Seven small thrusters on a satellite need one bracket that holds their directions and loses little heat in shade. Heights z are from the mounting plate's top. M5 screws come up through the plate at x = 132, y = ±70 and ±330 mm, and a valve foot 68 mm square and 20 mm high stands at (90, 0). Four thrusters fire along +z: M16x1 shanks at x = 90, y = ±65 and ±195, seats at z = 72. Two fire along +x: M16x1 at y = ±315, z = 38, each with a body 64 mm across, its front edge chamfered by 5 mm, behind a seat at x = 170. The seventh seats at x = 175, y = 0, z = 38, with a 14 mm tail, M4 threads at y = ±15 and a 4 mm locating pin 15 mm above its axis. Together they weigh 4.1 kg; launch gives 9.4 g along x. Eight are needed a year.

Two firing directions ask for two faces at a right angle, and the plate for a third. One bent sheet gives all three: a foot, an upright and a shelf, in 5 mm aluminium 5052-H32, which bends at 6 mm inside radius without cracking. It is laser-cut, bent, then drilled and tapped, so the bends don't shift the holes. Gold over nickel keeps its radiation low.

The upright is 700 mm wide, the shelf only 480. The outer thrusters' bodies reach z = 70 and a full-width shelf, whose underside is at 67, would hit them. The foot is notched 80 mm wide to x = 128, which clears the valve by 4 mm in front and 6 mm at the sides. A reamed hole for the pin lets the seventh thruster in one way only.

At 9.4 g the thrusters and shelf bend the foot with roughly 27 N m. Over 620 mm of 5 mm sheet that is about 10 MPa on average, and more close to the four screws.

The part in CadQuery (millimetres):

```python
"""Cluster bracket."""

import cadquery as cq

CLEAR = {3: 3.4, 4: 4.5, 5: 5.5, 6: 6.6, 8: 9, 12: 13.5}
LEAD_IN = 0.5  # the chamfer at the mouth of a reamed hole
VALVE_X = 90
TAIL_D = 14
BASE_SPINE = (50, 40)
CLUSTER_W = 700
CLUSTER_T = 5
CLUSTER_X = 175
CLUSTER_H = 72
SHELF_W = 480
FOOT_X = 120
SHELF_X = 55
BEND_R = 6  # inner radius
CLUSTER_SCREWS = [(132, y) for y in (-330, -70, 70, 330)]
NOZZLE_Y = {"Inner": 65, "Outer": 195}
POD_Y = 315
POD_H = 38
NOZZLES = [(VALVE_X, side * y) for side in (-1, 1) for y in NOZZLE_Y.values()]
FLANGE_PITCH = 15
FLANGE_PIN = 4

outer_r = BEND_R + CLUSTER_T
inner_x = CLUSTER_X - CLUSTER_T
inner_h = CLUSTER_H - CLUSTER_T

bracket = (
    cq.Workplane("XZ")
    .moveTo(FOOT_X, 0)
    .lineTo(CLUSTER_X - outer_r, 0)
    .tangentArcPoint((CLUSTER_X, outer_r), relative=False)
    .lineTo(CLUSTER_X, CLUSTER_H - outer_r)
    .tangentArcPoint((CLUSTER_X - outer_r, CLUSTER_H), relative=False)
    .lineTo(SHELF_X, CLUSTER_H)
    .lineTo(SHELF_X, inner_h)
    .lineTo(inner_x - BEND_R, inner_h)
    .tangentArcPoint((inner_x, inner_h - BEND_R), relative=False)
    .lineTo(inner_x, CLUSTER_T + BEND_R)
    .tangentArcPoint((inner_x - BEND_R, CLUSTER_T), relative=False)
    .lineTo(FOOT_X, CLUSTER_T)
    .close()
    .extrude(CLUSTER_W / 2, both=True)
)

# the shelf is narrower than the upright
bracket = bracket.cut(
    cq.Workplane("XY", origin=(0, 0, CLUSTER_H - 13))
    .pushPoints([(0, side * (SHELF_W + CLUSTER_W) / 2) for side in (-1, 1)])
    .box(CLUSTER_X + 1, CLUSTER_W, 14, centered=(False, True, False))
)

# round the valve's foot
bracket = bracket.cut(
    cq.Workplane("XY", origin=(0, 0, -1))
    .box(FOOT_X + 8, 2 * BASE_SPINE[1], CLUSTER_T + 2, centered=(False, True, False))
)

# shelf: nozzles
bracket = (
    bracket.copyWorkplane(cq.Workplane("XY", origin=(0, 0, CLUSTER_H)))
    .pushPoints(NOZZLES)
    .hole(16, CLUSTER_T)
)

# upright: pods, tail, flange pin and flange screws
bracket = (
    bracket.copyWorkplane(cq.Workplane("YZ", origin=(CLUSTER_X, 0, 0)))
    .pushPoints([(-POD_Y, POD_H), (POD_Y, POD_H)])
    .hole(16, CLUSTER_T)
    .pushPoints([(0, POD_H)])
    .hole(TAIL_D + 0.5, CLUSTER_T)
    .pushPoints([(0, POD_H + FLANGE_PITCH)])
    .cskHole(FLANGE_PIN, FLANGE_PIN + 2 * LEAD_IN, 90, CLUSTER_T)
    .pushPoints([(-FLANGE_PITCH, POD_H), (FLANGE_PITCH, POD_H)])
    .hole(CLEAR[4], CLUSTER_T)
)

# foot: screws
bracket = (
    bracket.copyWorkplane(cq.Workplane("XY", origin=(0, 0, CLUSTER_T)))
    .pushPoints(CLUSTER_SCREWS)
    .hole(5, CLUSTER_T)
)

result = bracket
```
